Each finger link of a robot gripper is a pair of flat plates, 11 mm wide and 2.5 mm thick, with 18 mm between their facing sides. Design what fills that gap, so that neither fingertips nor parts get caught in it. Measured along the link from its first pivot, the second pivot is at 80 mm. A hub turns round it, and the gripper's drive nut passes 7.5 mm from the first, so keep 12 mm away from either. The plates have 3.2 mm holes at 25 and 55 mm, and are pressed onto their pivot pins one after the other, which leaves no access for tools. A parallel link with its own filler swings alongside and comes as close as 13.7 mm, centre to centre. There is no load beyond a knock or a squeeze by hand. 600 a year are wanted.

Nothing loads this part, so it should be one light piece that needs no screws. Printed PA12 is tough enough for knocks and lets pegs stand out on both sides without a mould.

The body is a block 17.6 mm thick that fills the 18 mm gap between the plates, with 0.2 mm of play on each side. A block of the full 18 mm has none: a print that comes out 0.2 mm over keeps the second plate from its place. The block runs from 14 to 65 mm along the link, clear of the hub and the nut. At 11.6 mm wide it stands 0.3 mm beyond the plates' edges on each side. When the two links are closest, 2.1 mm still remains between the covers.

Two 3 mm pegs pass through the block at 25 and 55 mm and enter the 3.2 mm holes. They stand out 2.4 mm each side and cross the 0.2 mm of play, so they end 0.3 mm below the outer face of the 2.5 mm plates. Once the second plate is pressed on, the cover is trapped and cannot turn. The corners have a 3 mm radius.

The part in build123d (millimetres):

```python
"""Link cover."""

from build123d import *

LINK_W = 11
LINK_T = 2.5
LINK_GAP = 18
COVER_FROM, COVER_TO, COVER_PEGS = 14, 65, (25, 55)


def outline(points, plane=Plane.XY):
    """A closed sketch through points; a third number rounds that corner."""
    with BuildSketch(plane) as sketch:
        with BuildLine():
            Polyline([p[:2] for p in points], close=True)
        make_face()
        for x, y, radius in (p for p in points if len(p) == 3):
            fillet(sketch.vertices().sort_by_distance((x, y, 0))[0], radius)
    return sketch.sketch


def both_sides(half):
    return half + [(-x, *rest) for x, *rest in reversed(half)]


with BuildPart() as piece:
    extrude(outline(both_sides([(LINK_W / 2 + 0.3, COVER_FROM, 3), (LINK_W / 2 + 0.3, COVER_TO, 3)])), LINK_GAP / 2 - 0.2, both=True)  # play for a print that comes out over size
    with Locations([(0, y) for y in COVER_PEGS]):
        Cylinder(1.5, LINK_GAP + 2 * LINK_T - 0.6)

result = piece.part
```
